- The grip by which the owner lifts a foam lid off a model aeroplane, often with cold or gloved fingers.
- The lid has a slot 15.1 x 2.06 mm, running fore and aft. From its underside a recess 20.2 x 10.2 and 1.2 deep is centred on the slot.
- Datum: the recess's roof. The lid's outer face lies 9.7 above it.
- Above the lid there is room for another 20 mm.
- Magnets let go at a pull of about 8 N. The lid's foam yields near 0.2 MPa.
- Outdoors, 0 to 40 °C. 20,000 a year.

Eight newtons is little for plastic but not for foam, so the pull must be spread. A foot of 10 x 20 bears on the recess's roof. Less the blade's slot that leaves 170 mm², or 0.05 MPa, a quarter of what the foam takes.

The blade is 2 thick and 15 long. It stands 23.3 above the foot, which leaves 13.6 outside for finger and thumb. Its front edge slopes back near the top, and the top corners are rounded by 1.2. Two slanted slots pass through the grip.

It is moulded in ABS, which glues well. The mould parts through the middle of the blade, so the foot thins slightly toward its long edges for draft.

The part in build123d (millimetres):

```python
"""Pull tab. Its origin lies on top of the foot, under the blade's front edge."""

from build123d import *

HOLLOW_Z = 47.5
TAB_L = 15
TAB_T = 2
TAB_TOP = 72
TAB_FOOT = (10, 20, 1.2)


def both_sides(half):
    """The whole outline from its half at +x."""
    return [*half, *((-x, y) for x, y in reversed(half))]


high = TAB_TOP - HOLLOW_Z - TAB_FOOT[2]
with BuildPart() as tab:
    with BuildSketch(Plane.YZ):
        Polygon((0, 0), (TAB_L, 0), (TAB_L, high), (5, high), (0, high - 12), align=None)
        fillet(vertices().group_by(Axis.Y)[-1], 1.2)
        with Locations((9.5, high - 5.5), (8.5, high - 10)):
            SlotOverall(6, 1.8, rotation=-20, mode=Mode.SUBTRACT)
    extrude(amount=TAB_T / 2, both=True)
    # Foot, which thins toward its edges for draft
    width, length, thick = TAB_FOOT
    with BuildSketch(Plane.XZ.offset((length - TAB_L) / 2)):
        Polygon(*both_sides([(TAB_T / 2, -thick), (width / 2, 0.1 - thick), (width / 2, -0.05), (TAB_T / 2, 0)]), align=None)
    extrude(amount=-length)

result = tab.part
```
